The ring and little fingers of a prosthetic hand each need a spring that straightens the outer joint after a cord has bent it by up to 90 degrees. It must give at least 6 N mm when straight, and no more than 40 N mm when bent, so as not to eat up the grip. With the joint's axis as origin, X to the fingertip, Y along the axis and Z to the pad, it fits round a 7.5 mm arbor between Y = -4.6 and -0.7; one end rests in a 1.5 mm slit in the side of the inner link at Z = -4.1, with its floor at Y = -3.6 and reaching back past X = -12, the other in a 1.5 mm hole of the outer link at Y = -1.3, Z = -4.13, from X = 9 to 12.5. Forty a year, indoors.

A 3.9 mm gap holds four turns of 0.7 mm wire at 0.72 mm pitch; a fifth would need 4.3 mm. With the joint straight the mean radius is 4.5 mm. Bending by 90 degrees adds a quarter turn and draws the coils in to 7.8 mm inside, still clear of the 7.5 mm arbor.

Four turns and two 12 mm legs give about 18.5 N mm per radian. Fitted with 22 degrees of preload, the spring starts at 7 N mm and ends at 36 N mm. Bending stress is then about 1140 MPa, which calls for hard-drawn spring wire; stainless 301 also needs no coating.

The winding direction makes a closing joint wind the coils up, the direction in which a torsion spring should be loaded. Both legs are straight and tangent to the coils: one lies in the slit, the other reaches 3 mm into the hole.

The model shows the spring in its free shape, to which it is made: 3.94 turns at 4.57 mm mean radius, so that with the back leg along X the free front leg points 22 degrees away from the pad. Fitting it with the joint straight brings the front leg in line with X too, which winds in the 22 degrees of preload and leaves four turns at 4.5 mm. A spring made to that fitted shape would give nothing when straight, 6 N mm too little.

The model, in FreeCAD:

```python
"""Outer spring in its free shape; fitting it with the joint straight winds in its 22 degrees of preload."""

import math
import FreeCAD as App
import Part
from FreeCAD import Vector

X, Y, Z = Vector(1, 0, 0), Vector(0, 1, 0), Vector(0, 0, 1)
SPRING_Y = -4.2
OUTER_SPRING = dict(wire=0.7, r=4.5, turns=4, pitch=0.72, back=12, front=12, preload=22, arbor=7.5)  # r and turns as fitted with the joint straight; 7 to 36 N mm


def sin(angle):
    return math.sin(math.radians(angle))


def cos(angle):
    return math.cos(math.radians(angle))


def spring_path(spring, flexed):
    """Centre line of a return spring: leg, coils, leg. Closing the joint winds it up and draws its coils in."""
    turns = spring["turns"] + flexed / 360
    helix = Part.makeHelix(spring["pitch"], spring["pitch"] * turns, spring["r"] * spring["turns"] / turns, 0, True)
    helix.Placement = App.Placement(Vector(0, SPRING_Y, 0), App.Rotation(Z * -1, X * -1, Y, "XYZ"))
    coils = helix.Edges[0]
    start, end = [v.Point for v in coils.Vertexes]
    return [
        Part.makeLine(start - X * spring["back"], start),
        coils,
        Part.makeLine(end, end + Vector(cos(flexed), 0, sin(flexed)) * spring["front"]),
    ]


spring = OUTER_SPRING
flexed = -spring["preload"]  # free: unwound by the preload

edges = spring_path(spring, flexed)
path = Part.Wire(edges)
profile = Part.Wire(Part.makeCircle(spring["wire"] / 2, edges[0].Vertexes[0].Point, X))

result = path.makePipeShell([profile], True, False)
Part.show(result)
```
